A hand-pushed lifting arm carries two rubber buffers, one of which meets this upright post before the swing ends. The post stands in a steel ring 6 mm thick that lies loose on a flange, with its centre 95 mm from the arm's axis. The buffer pushes post and ring round until a tab on the ring meets a dowel in the flange, and that ends the swing. The buffers are 30 mm across, centred 25 mm above the flange, and their faces stand 80 mm apart, one on each side. The arm needs at least 19 degrees of free swing each way before contact. A person pushing hard at the arm's end puts 2.2 kN on the post. 200 a year are needed.

Free swing sets the largest diameter. At a radius of 95 mm, 19 degrees is 31 mm of sideways travel, which leaves about 18 mm for the post between buffers 80 mm apart. I take 16 mm, a stock size, and get 19.7 degrees.

Strength then has to be enough. The push acts 19 mm above the ring, so the bending stress is 2200 × 19 / 402 = 104 MPa. S355 carries that comfortably and can be welded into the ring.

The post is 40 mm long from the ring's underside, which brings it level with the top of the buffers, so the rubber is pressed over its full height. Bright bar already has the right diameter and surface; the lathe only faces the ends and adds 1 mm chamfers.

CAD program (CadQuery, mm):

```python
"""Stop post."""

import cadquery as cq

STOP_POST_D = 16
STOP_POST_H = 40

result = (
    cq.Workplane("XY")
    .circle(STOP_POST_D / 2)
    .extrude(STOP_POST_H)
    .faces("<Z or >Z")
    .edges()
    .chamfer(1)
)
```
